- Seals the top of a suction fan to the flat underside of an air duct in a floor robot, and keeps the fan's inlet apart from its outlet.
- Datum: the fan's axis; x and y in mm.
- Inlet: a round hole of 28 mm diameter on the axis.
- Outlet: a square hole, x 28 to 44, y 6 to 22, with corners of 6 mm radius, in the same face. The duct has matching holes.
- The fan's top face ends 2 mm beyond the outlet's far edge, and 1.1 mm beyond its rounded corner at x 28, y 22. The duct's underside reaches further.
- The two faces are 1.5 mm apart.
- The fan is on rubber mounts and trembles slightly. The seal must not carry that into the duct, or push the fan down hard.
- Pressure between inlet and outlet: up to 6 kPa.
- Fitted once, before the duct is lowered onto the fan.
- Warm, dust-filtered air; 100,000 pieces a year.

Foam is soft enough to seal a fan that moves on rubber mounts. A closed-cell sheet, 2 mm thick and self-adhesive, is squeezed to 1.5 mm, a quarter of its thickness. It sticks to the duct's underside and so comes down in the right place.

Both ports are in one face, so one die-cut piece surrounds them and also parts them. Between inlet and outlet there is 16 mm of foam at the closest, where a leak would let air circulate inside the fan.

The outline is a belt round the two ports: 5 mm wide round the inlet and 3.5 mm beside the outlet's far edge. Near the outlet's corner at x 28, y 22 the band falls to 2.7 mm. The fan's face is narrower still: the foam bears on only 2 mm of it beside the far edge, and on 1.1 mm at that corner. That is the spot to check for leaks. A wider outline would not help, as the foam would only overhang the fan; if it leaks, the fan's top needs a rim at least 2.7 mm wide there, so that the whole band bears. The outer edge has only straight runs and large arcs, which a steel rule follows easily.

The model, in OpenSCAD:

```openscad
// Fan gasket.

$fn = 96;

FAN_INLET_R = 14;
FAN_OUTLET = [28, 44, 6, 22];  // x0, x1, y0, y1
GASKET_T = 2;

module disc(radius, place = [0, 0]) {
    translate(place) circle(radius);
}

module slab(x0, x1, y0, y1, radius) {
    translate([x0 + radius, y0 + radius])
        offset(r = radius)
            square([x1 - x0 - 2 * radius, y1 - y0 - 2 * radius]);
}

module fan_gasket_shape() {
    x0 = FAN_OUTLET[0];
    x1 = FAN_OUTLET[1];
    y0 = FAN_OUTLET[2];
    y1 = FAN_OUTLET[3];
    difference() {
        hull() {
            disc(FAN_INLET_R + 5);
            disc(8.5, [x1 - 5, y0 + 5]);
            disc(8.5, [x1 - 5, y1 - 5]);
        }
        disc(FAN_INLET_R);
        slab(x0, x1, y0, y1, 6);
    }
}

linear_extrude(GASKET_T) fan_gasket_shape();
```
